Two round sockets sit in a recessed plastic cup in the base wall of a medical robot arm, and their nuts must also hold the cup in the wall. All distances are from the base's axis, heights from the cart. The cup enters from outside, its flange on the wall; its flat floor is 3 mm thick and ends at 108 mm. The wall's inside radius is 121 mm. The opening is 44 mm wide and 86 mm high, centred 83 mm up, with a side bay 48 mm high that reaches 48 mm from the centre line, to the left as seen from outside. The sockets are M20 at 89 mm and M16 at 58 mm; their threads reach 10 mm inward from the cup's front floor face, and the nuts are 3 mm thick. Design the inner counterpart, 100 a year, to hold against tugs on the cables.

The nuts lie well inside the wall, so their pull has to be carried back out to it. I use a flat plate with a raised rim round the opening. Nuts on the plate draw the rim against the wall's inner face, and the wall is clamped between rim and cup flange. No screw shows outside.

The plate is 2.5 mm thick and starts 0.5 mm behind the cup. That gap lets the nuts draw tight before plate and cup touch. Cup floor, gap and plate take 6 mm of the 10 mm thread, which leaves room for the 3 mm nut.

The rim is 2.5 mm wide, follows the opening's outline and is cut to the wall's 121 mm radius. It stands 13.5 mm off the plate at the centre line and about 3 mm at the end of the side bay. Such a changing height suits PA12 printed from powder. The socket holes are 20.4 and 16.4 mm.

The part in build123d (millimetres):

```python
"""Panel yoke. The sockets' nuts draw it against the inside of the band, which is so clamped between it and the panel's flange"""

import math
from collections import namedtuple
from build123d import *

def named(**sizes):
    """Sizes that belong together."""
    return namedtuple("Sizes", sizes)(**sizes)


FREE = 0.4  # added to the diameter of a hole that must not centre
PRINT_PLAY = 0.4
CLEAR = {2: 2.4, 2.5: 2.9, 3: 3.4, 4: 4.5, 5: 5.5, 6: 6.6}
DRUM_WALL = 3
BAND_TOP = 135
BAND = 248
INLETS = named(count=7, width=3.5, height=19, between=3.3, rows=22)  # in the black band, behind the fan
PANEL = named(angle=-12, floor=111, width=40, height=82, z=83)
PANEL_WING = named(reach=46, height=44, corner=1.5, angle=15, opening=36)  # the recess runs on toward the front
PANEL_FRAME = named(wall=1.6, flange=2.5, thickness=1, draw=0.5, yoke=2.5)  # how it is held in the band
POWER_INLET = named(thread=20, z=89)
NETWORK_INLET = named(thread=16, z=58)
BUTTONS = named(thread=16, z=105, stop_angle=90, release_angle=110, seat=125.5, backing=118.5, pad=24)  # at the back
FAN = named(square=50, depth=15, screws=40, z=62)
Unit = namedtuple("Unit", "angle z width height depth across up")


def polar(radius, angle):
    return radius * math.cos(math.radians(angle)), radius * math.sin(math.radians(angle))


def radial(angle, radius, z):
    """A place on a round face, its z pointing outward."""
    return Plane(origin=(*polar(radius, angle), z), x_dir=(0, 0, 1), z_dir=(*polar(1, angle), 0)).location


UP = (Align.CENTER, Align.CENTER, Align.MIN)
DOWN = (Align.CENTER, Align.CENTER, Align.MAX)
FAN_UNIT = Unit(90, FAN.z, FAN.square, FAN.square, FAN.depth, FAN.screws, FAN.screws)
BAND_KEY = named(angle=150, width=8)
SEAM_STRAP = named(thickness=6.5, span=16, bottom=36, top=128, screw_angle=4, screw_heights=(50, 114))


def seam_screws():
    """Angle and height of each."""
    return [(BAND_KEY.angle + side * SEAM_STRAP.screw_angle, z) for side in (-1, 1) for z in SEAM_STRAP.screw_heights]


def band_openings():
    """Angle and height of the middle, height, width and corner radius of each: socket panel and its wing, buttons, air inlets, seam screws."""
    (angle, _, width, height, middle), frame, hole = PANEL, PANEL_FRAME.wall + PRINT_PLAY, BUTTONS.thread + FREE
    return [(angle, middle, height + 2 * frame, width + 2 * frame, 12 + frame), (angle - PANEL_WING.angle, middle, PANEL_WING.height + 2 * frame, PANEL_WING.opening, PANEL_WING.corner + frame),
            *[(turn, BUTTONS.z, hole, hole, hole / 2) for turn in (BUTTONS.stop_angle, BUTTONS.release_angle)],
            *[(FAN_UNIT.angle + INLETS.between * (k - INLETS.count // 2), FAN.z + row * INLETS.rows / 2, INLETS.height, INLETS.width, 1.2) for k in range(INLETS.count) for row in (-1, 1)],
            *[(angle, z, CLEAR[3], CLEAR[3], CLEAR[3] / 2) for angle, z in seam_screws()]]


def opening_outline(opening, radius, rim=0):
    angle, middle, height, width, corner = opening
    with BuildSketch(Plane(radial(angle, radius, middle))) as sketch:
        if 2 * corner < width:
            RectangleRounded(height + 2 * rim, width + 2 * rim, corner + rim)
        else:
            Circle(corner + rim)
    return sketch.sketch


PANEL_GRIP = DRUM_WALL + PANEL_FRAME.draw + PANEL_FRAME.yoke


def cut_inlet_holes():
    for d, z in (POWER_INLET, NETWORK_INLET):
        with Locations(radial(PANEL.angle, PANEL.floor, z)):
            Cylinder((d + PRINT_PLAY) / 2, PANEL_GRIP, align=DOWN, mode=Mode.SUBTRACT)


def panel_outline(radius, rim=0):
    """The recess and its wing, with the cup's wall and play round them."""
    (reach, height, corner, *_), grown = PANEL_WING, PANEL_FRAME.wall + PRINT_PLAY + rim
    with BuildSketch(Plane(radial(PANEL.angle, radius, PANEL.z))) as wing:
        RectangleRounded(height + 2 * grown, reach + grown, corner + grown, align=(Align.CENTER, Align.MIN))
    return opening_outline(band_openings()[0], radius, rim) + wing.sketch


back = PANEL.floor - PANEL_GRIP
with BuildPart() as yoke:
    extrude(panel_outline(back, PANEL_FRAME.flange), 20)
    extrude(panel_outline(back + PANEL_FRAME.yoke), 20, mode=Mode.SUBTRACT)
    Cylinder(BAND / 2 - DRUM_WALL, BAND_TOP, align=UP, mode=Mode.INTERSECT)
    cut_inlet_holes()

result = yoke.part
```
